This plate is the face of a plotter carriage that rolls along a 20 mm square beam. From the beam's centre, x along and z up, M5 wheel axles pass at (±29.5, 15.6) and at (±14, -15.6), where they shift 0.5 mm for adjustment. Behind it sits a 42 mm stepper, axis (0, 33.5), with a 22 mm pilot and M3 holes on a 31 mm square. In front are a guide rail, M3 at x = 0, z = 2.5, -17.5 and -37.5, and a spring post at (-13, -42). Two M3 slide screws at x = 11.5, z = -3.5 and 4.5, travel 2 down and 8 up and must then be caught. A 3 mm pin at (-8, 21.5) homes the lift cam. A 1 mm cord ties the motor's cable to the plate at (31, 26). A 6 mm belt pulls each side at z = 0 with up to 30 N. The edges at x = ±22 meet end stops at z = -12 and a switch at z = -44. Yearly need: 1,500.

Everything here bolts to one plane, so the part is a flat 3 mm steel plate, laser-cut and nickel plated. The small holes are drilled in one jig, and those for guide and spring post are tapped M3.

The outline is a T. The stem is 44 wide, to put its edges at the stops, and runs down to z = -47, below the switch. The wings are 70 wide and carry the upper axles.

The wings end at z = 30, below the motor's axis, so the pilot hole is open at the top. The motor drops in from above and is held by its two lower screws.

Each belt end folds through a 4 x 7 slot and round the 10.5 mm of plate outside it. The lower axle holes are 6.4 mm, so that the axles can shift.

One slot, 4.5 wide and 22.2 long, catches both slide screws 0.6 mm beyond their travel. There are also three 2.2 mm holes, one for the cable's cord and two spare.

CAD program (CadQuery, mm):

```python
"""Front plate. Carries lift motor, guide and belt ends; its foot trips the X home switch.

Drawn flat: y is the height from the beam's centre, the brief's z, and z = 0 is the front face.
"""

import cadquery as cq

MODULE = 20
SLOT_MOUTH = 9.6
CLEAR = {2: 2.2, 3: 3.4, 4: 4.5, 5: 5.5}  # clearance holes by thread
MOTOR_PITCH = 31
PILOT_D = 22
SMALL_WHEEL_D = 15.2
TREAD = 5.6
WHEEL_SINK = (SLOT_MOUTH - TREAD) / 2
FLOAT_HOLE = 6.4  # lets an axle follow its eccentric
FRONT_T = 3
CARRIAGE_R = 3
UPPER_AXLE_X, LOWER_AXLE_X, AXLE_RISE = 29.5, 14, MODULE / 2 + SMALL_WHEEL_D / 2 - WHEEL_SINK
FRONT_HALF, FRONT_FOOT, WING_HALF, WING_FOOT, WING_TOP = 22, -47, 35, -7, 30
FRONT_TIE_HOLES = [(-31, 26), (31, 26), (-17.5, -43)]
FRONT_BELT_X, FRONT_BELT_SLOT = 22.5, (4, 7)
LIFT_MOTOR_Z = 33.5
GUIDE_PITCH = 20
GUIDE_Z = -17.5
CAM_THROW = 5
CAM_FLAT = 6.5
STROKE, OVERTRAVEL = 2 * CAM_THROW, 2
PIN_D = 3
CAM_PIN_ARM = 12
CAM_PIN_AT = (-CAM_FLAT - PIN_D / 2, LIFT_MOTOR_Z - CAM_PIN_ARM)
STOP_X = 11.5
STOP_Z = (-3.5, 4.5)
STOP_SLOT = 4.5
STOP_SPARE = 0.6
SPRING_X = -13
SPRING_POSTS = (-42, 4)


def left_and_right(half):
    """An outline that is symmetric about y, from its right half."""
    return half + [(-x, y) for x, y in reversed(half)]


def row(count, pitch):
    return [(k - (count - 1) / 2) * pitch for k in range(count)]


LIFT_MOTOR_HOLES = [(x, LIFT_MOTOR_Z - MOTOR_PITCH / 2) for x in row(2, MOTOR_PITCH)]
GUIDE_HOLES = [(0, GUIDE_Z + z) for z in row(3, GUIDE_PITCH)]
FRONT_TAPPED = [*GUIDE_HOLES, (SPRING_X, SPRING_POSTS[0])]

slot_ends = STOP_Z[0] - OVERTRAVEL - STOP_SPARE - 1.5, STOP_Z[1] + STROKE - OVERTRAVEL + STOP_SPARE + 1.5

belt_slots = (
    cq.Workplane("XY")
    .rarray(2 * FRONT_BELT_X, 1, 2, 1)
    .rect(*FRONT_BELT_SLOT)
    .extrude(FRONT_T)
    .edges("|Z")
    .fillet(0.5)
)

plate = (
    cq.Workplane("XY")
    .polyline(left_and_right([(FRONT_HALF, FRONT_FOOT), (FRONT_HALF, WING_FOOT), (WING_HALF, WING_FOOT), (WING_HALF, WING_TOP)]))
    .close()
    .extrude(FRONT_T)
    .edges("|Z")
    .fillet(CARRIAGE_R - 1)
    .cut(belt_slots)
)

plate = (
    plate.faces(">Z")
    .workplane(origin=(0, 0, 0))
    .pushPoints([(0, LIFT_MOTOR_Z)])
    .hole(PILOT_D + 0.3)  # NEMA 17 pilot
    .pushPoints([(STOP_X, sum(slot_ends) / 2)])
    .slot2D(slot_ends[1] - slot_ends[0], STOP_SLOT, 90)
    .cutBlind(-FRONT_T)  # keeps the block on its rail
    .pushPoints([(x, AXLE_RISE) for x in row(2, 2 * UPPER_AXLE_X)])
    .hole(5.2)
    .pushPoints([(x, -AXLE_RISE) for x in row(2, 2 * LOWER_AXLE_X)])
    .hole(FLOAT_HOLE)
    .pushPoints(LIFT_MOTOR_HOLES)
    .hole(CLEAR[3])
    .pushPoints(FRONT_TIE_HOLES)
    .hole(CLEAR[2])
    .pushPoints(FRONT_TAPPED)
    .hole(3)  # M3
    .pushPoints([CAM_PIN_AT])
    .hole(PIN_D)  # the cam's stop
)

result = plate
```
